This body straddles a 12 mm wide guide rail and carries a machine table with up to 4,290 N down; sizes here count from its middle plane and down from the table face. The table is 27 mm wide at the joint and takes four M3 screws, 3.5 mm deep, at 20 mm across and 15 mm along, while the rail's top lies at 5 mm and a bed shoulder at 11 mm; loaded 2.381 mm balls run at 6.3 mm out and 7.3 mm down on each side, and return unloaded at 11.1 mm out and the same depth. A plastic cap closes each end with 1.58 mm pegs, 1.1 mm long, at 11.5 / 2.5 mm and M1.6 screws that reach 2.8 mm in at 7.2 / 3.3 mm, the length may be 27 mm at most, and 100,000 bodies a year go into humid rooms.

Ball tracks call for hardened steel and humid rooms for stainless, so I use 440C. The U section is drawn, cut to 21.8 mm, drilled and tapped soft, then hardened and ground.

Each gothic raceway takes in half a ball, the most that a grinding wheel can still enter. A 60 degree funnel leads the balls in, and a crown of 0.025 mm over 2.5 mm loads them gradually.

The balls push each leg outward with 2,145 N, 4.45 mm from the middle of the 3.7 mm bridge. That gives about 220 MPa in bending, which is low for this steel.

The holes are crowded. The M3 drillings stop 1.0 mm above the 2.6 mm return bores, and the end screw holes pass the M3 threads with 0.5 mm of steel between. The pegs press into 1.5 mm holes.

A 1 mm deep band between the pads and a 0.2 mm step on the flanks keep the ground area small. At 10 mm high, the body clears the shoulder by 1 mm.

The part in FreeCAD (millimetres):

```python
"""Carriage body. Origin in the middle of the mounting face; +z runs down toward the rail."""

import math

import FreeCAD as App
import Part
from FreeCAD import Vector

RAIL_W = 12
RAIL_H = 8
HEIGHT = 13  # carriage top to rail foot
RAIL_Z = HEIGHT - RAIL_H
BALL_D = 2.381  # 3/32 inch; each set is chosen in 1 micron steps to take out the play
TRACK_X, TRACK_Z = 6.3, 7.3
ARCH_R = 0.53 * BALL_D  # gothic arch, four contacts at 45 degrees
ARCH_SHIFT = (ARCH_R - BALL_D / 2) * math.sin(math.radians(45))
CROWN, CROWN_L = 0.025, 2.5  # ground run-out at both ends of the body's raceways, so that a ball enters unloaded
TURN_R = 2.4
RETURN_D = 2.6
TURN_X = TRACK_X + TURN_R
RETURN_X = TURN_X + TURN_R
BODY_W, BODY_H, BODY_L = 27, 10, 21.8
BODY_CHAMFER, LEG_CHAMFER = 0.4, 0.8  # the larger one beside the rail, where the balls show
DATUM_Z, DATUM_STEP = 5.7, 0.2  # ground strip on each flank
VEE, VEE_R = 0.65, 0.15  # flank and root of the groove along each strip
BAND_W, BAND_Z = 15, 1  # sunk band between the pads
BODY_GAP, WINDOW_R = 0.3, 1  # round the rail; each raceway takes in half a ball
MOUNT_X, MOUNT_Y = 20, 15
MOUNT_D, MOUNT_PITCH, MOUNT_DEPTH = 3, 0.5, 3.5
CENTRE_D, CENTRE_DEPTH = 3, 1.5
MOUTH = 0.15  # countersink at all holes
ENTRY_R, ENTRY_ANGLE = RETURN_D / 2 + MOUTH, 60  # funnel that leads the balls from the turn into the raceway
ENTRY_DEPTH = ENTRY_R / math.tan(math.radians(ENTRY_ANGLE / 2))
LEAD = 1.5  # pitches that the tap goes past the full thread, and the drill past the tap
SCREW_X, SCREW_Z = 7.2, 3.3
SCREW_D = 1.6
SCREW_PITCH = 0.35
SCREW_DEPTH = 3
PEG_X = 11.5
PEG_Z = 2.5
PEG_D = 1.5
PEG_HOLE_DEPTH = 1.2
ORIGIN = Vector(0, 0, 0)
X_AXIS, Y_AXIS, Z_AXIS = Vector(1, 0, 0), Vector(0, 1, 0), Vector(0, 0, 1)


def raceway(y, stock=0):
    """Outline of the gothic groove on the +x side, which opens inward."""
    r = ARCH_R - stock
    x = TRACK_X - ARCH_SHIFT
    half = math.sqrt(r**2 - ARCH_SHIFT**2)
    rise = r - ARCH_SHIFT
    left = Vector(x - half, y, TRACK_Z)
    right = Vector(x + half, y, TRACK_Z)
    upper = Part.Arc(left, Vector(x, y, TRACK_Z + rise), right)
    lower = Part.Arc(right, Vector(x, y, TRACK_Z - rise), left)
    return Part.Wire([upper.toShape(), lower.toShape()])


def body_blank():
    """The body with its window, before the grooves and holes."""
    window_x = RAIL_W / 2 + BODY_GAP
    window_z = RAIL_Z - BODY_GAP
    flank_x = BODY_W / 2 - DATUM_STEP
    half = [
        (BAND_W / 2, BAND_Z),
        (BAND_W / 2, BODY_CHAMFER),
        (BAND_W / 2 + BODY_CHAMFER, 0),
        (BODY_W / 2 - BODY_CHAMFER, 0),
        (BODY_W / 2, BODY_CHAMFER),
        (BODY_W / 2, DATUM_Z),
        (flank_x, DATUM_Z),
        (flank_x, BODY_H - BODY_CHAMFER),
        (flank_x - BODY_CHAMFER, BODY_H),
        (window_x + LEG_CHAMFER, BODY_H),
        (window_x, BODY_H - LEG_CHAMFER),
        (window_x, window_z),
    ]
    outline = half + [(-x, z) for x, z in reversed(half)]
    points = [Vector(x, -BODY_L / 2, z) for x, z in outline]
    section = Part.Face(Part.makePolygon(points + points[:1]))
    blank = section.extrude(Vector(0, BODY_L, 0))
    corners = [
        e for e in blank.Edges
        if abs(abs(e.CenterOfMass.x) - window_x) < 1e-4
        and abs(e.CenterOfMass.z - window_z) < 1e-4
    ]
    return blank.makeFillet(WINDOW_R, corners)


def countersunk_hole(r, depth):
    """Drilled along +z from the origin, with a 90 degree countersink."""
    mouth_r = r + MOUTH
    return Part.makeCylinder(r, depth).fuse(Part.makeCone(mouth_r, 0, mouth_r))


def tapped_hole(d, pitch, depth):
    hole = countersunk_hole(d / 2, depth + LEAD * pitch)
    return hole.fuse(Part.makeCylinder((d - pitch) / 2, depth + 2 * LEAD * pitch))


def at_end(tool, x, z):
    """Turn an upright tool into the end face at -y."""
    return tool.rotated(ORIGIN, X_AXIS, -90).translated(Vector(x, -BODY_L / 2, z))


# Grooves along the flanks
vee = Part.makeBox(VEE, BODY_L, VEE, Vector(-VEE / 2, -BODY_L / 2, -VEE / 2))
vee = vee.makeFillet(VEE_R, [e for e in vee.Edges if e.BoundBox.YLength > BODY_L / 2])
vee = vee.rotated(ORIGIN, Y_AXIS, 45)
grooves = [vee.translated(Vector(x, 0, DATUM_Z)) for x in (-BODY_W / 2, BODY_W / 2)]

# Raceways, with the run-out at both ends
crown_y = BODY_L / 2 - CROWN_L
track = [Part.Face(raceway(-crown_y)).extrude(Vector(0, 2 * crown_y, 0))]
for side in (-1, 1):
    track.append(Part.makeLoft(
        [raceway(side * BODY_L / 2, -CROWN), raceway(side * crown_y)], True, True))
for part in track:
    grooves += [part, part.mirror(ORIGIN, X_AXIS)]

body = body_blank().cut(grooves)

# Holes in the end faces
end_tools = [
    (countersunk_hole(RETURN_D / 2, BODY_L / 2), RETURN_X, TRACK_Z),
    (Part.makeCone(ENTRY_R, 0, ENTRY_DEPTH), TRACK_X, TRACK_Z),
    (tapped_hole(SCREW_D, SCREW_PITCH, SCREW_DEPTH), SCREW_X, SCREW_Z),
    (countersunk_hole(PEG_D / 2, PEG_HOLE_DEPTH), PEG_X, PEG_Z),
]
holes = []
for tool, x, z in end_tools:
    for hole in (at_end(tool, x, z), at_end(tool, -x, z)):
        holes += [hole, hole.rotated(ORIGIN, Z_AXIS, 180)]

# Holes in the mounting face
mount = tapped_hole(MOUNT_D, MOUNT_PITCH, MOUNT_DEPTH)
for x in (-MOUNT_X / 2, MOUNT_X / 2):
    for y in (-MOUNT_Y / 2, MOUNT_Y / 2):
        holes.append(mount.translated(Vector(x, y, 0)))
holes.append(countersunk_hole(CENTRE_D / 2, CENTRE_DEPTH).translated(Vector(0, 0, BAND_Z)))

result = body.cut(holes)
Part.show(result)
```
